Three AAA cells lie under a toy's circuit board. Each cell end, plus or minus, needs a contact that stands on the board and presses on the cell.
- Datum: the board's underside and the plane of the cell's end.
- Cell: IEC R03, 10.3 mm across, its axis 11.4 mm below the board. It can shift 0.45 mm endwise.
- Board: 1.6 mm thick, with two 1.3 mm plated holes, 4.0 mm apart, 0.85 mm beyond the cell's end.
- A bay roof lies 4.6 to 6.0 mm below the board. Its slot is 6.0 mm wide and runs from 2.6 mm over the cell to 3.1 mm beyond its end. Below the roof, a wall stands 3.3 mm beyond the cell's end.
- Current: 1.5 A with both motors held.
- Cells go in from below, by hand, many times.
- Indoors, sometimes with leaking cells.
- 120,000 a year, soldered in.

This is a spring that also carries current and takes solder, so I choose phosphor bronze strip, nickel plated against corrosion. At 120,000 a year a progressive die pays: it pierces, trims and bends the part in one pass.

The strip is 0.25 mm thick and 5.0 mm wide, 0.5 mm clear of each side of the slot. A flat foot stands on the board and takes the tilt when a cell pushes. Two tags, 1.0 mm wide, locate it in the holes and come through the board for soldering.

From the foot's outer end the leaf leans back toward the cell and touches it on its axis. With its neck it is about 12 mm long, which gives 3EI/L³ = 1.2 N per mm: soft enough to follow the cell's 0.45 mm of shift. A leaf that only reached the cell's end would touch the cell but press with 0 N. So the die bends the leaf 6.3 degrees further over, and without a cell, as the model shows it, its touching point lies 1.0 mm nearer the cell. A cell pushes it back by that much, and it presses with 1.2 N, and still with 0.7 N when the cell has shifted 0.45 mm away. A cell 1 mm shorter gets 0.6 N at each end. With the cell shifted 0.45 mm toward it, the leaf bends by 1.45 mm and sees 3Et × 1.45/(2L²) = 415 MPa, so the strip must be spring-hard, with a yield strength of at least 500 MPa. Bent over like this and without a cell, the nose's tip still lies about 0.6 mm beyond the cell's end, so it still guides the cell in.

Below the touching point a nose turns away, at 35 degrees with a cell in place and 29 without, and guides the cell in from below.

The model, in build123d:

```python
"""Cell contact. A leaf that presses on a cell's end. Its foot stands flat on the board, where two tags locate it.
x points toward the cell, whose end is at x = 3.85; z points up from the board's underside. The leaf is drawn free, without a cell.
BOARD_Z and CELL_Z are heights in the toy, and STRIP_Y counts from the middle of the cell's length."""

import math
from build123d import *

BOARD_Z = 0.4
CELL_LENGTH = 44.3
CELL_Z = -11.0
STRIP = 0.25
STRIP_WIDTH = 5.0
STRIP_BEND = 0.75
TAG = 1.0
TAG_LENGTH = 2.6
TAG_SHIFT = 0.25
STRIP_Y, STRIP_FOOT, STRIP_NECK, STRIP_NOSE, NOSE_ANGLE = 26.0, 3.0, 2.0, 3.6, 35
OVERBEND = 6.3  # degrees that a cell pushes the leaf back; they bring its touching point 1.0 nearer the cell


def polar(length, angle):
    return Vector(length * math.cos(math.radians(angle)), length * math.sin(math.radians(angle)))


def contact_line():
    """The middle line of a cell contact as (toward the cell, up), from its tags' tips over its foot and down its leaf; the board's underside is at 0."""
    lean = math.atan2(STRIP_Y - CELL_LENGTH / 2 - STRIP / 2, BOARD_Z - CELL_Z - STRIP_NECK)
    turn = lean + math.radians(NOSE_ANGLE)
    radius = STRIP_BEND + STRIP / 2
    proud = radius * (math.cos(turn / 2 - lean) / math.cos(turn / 2) - 1)
    apex = Vector(STRIP_Y - CELL_LENGTH / 2 - STRIP / 2 + proud, CELL_Z - BOARD_Z)
    tags = STRIP_FOOT + TAG_SHIFT
    neck = Vector(0, -STRIP_NECK)
    # apex and nose as a cell holds them, then bent over about the neck so that the leaf presses
    leaf = [neck + (p - neck).rotate(Axis.Z, OVERBEND) for p in (apex, apex + polar(STRIP_NOSE, -90 - NOSE_ANGLE))]
    return [Vector(tags, TAG_LENGTH), Vector(tags, -STRIP / 2), Vector(0, -STRIP / 2), neck, *leaf]


TAG_ROOT = STRIP_FOOT + TAG_SHIFT - STRIP_BEND - STRIP / 2

with BuildPart() as part:
    with BuildSketch(Plane.XZ):
        with BuildLine():
            FilletPolyline(*contact_line(), radius=STRIP_BEND + STRIP / 2)
        trace(line_width=STRIP)
    extrude(amount=STRIP_WIDTH / 2, both=True)
    with Locations((TAG_ROOT, 0, -2 * STRIP)):
        Box(STRIP_FOOT, STRIP_WIDTH - 2 * TAG, 2 * TAG_LENGTH, align=(Align.MIN, Align.CENTER, Align.MIN), mode=Mode.SUBTRACT)

result = part.part
```
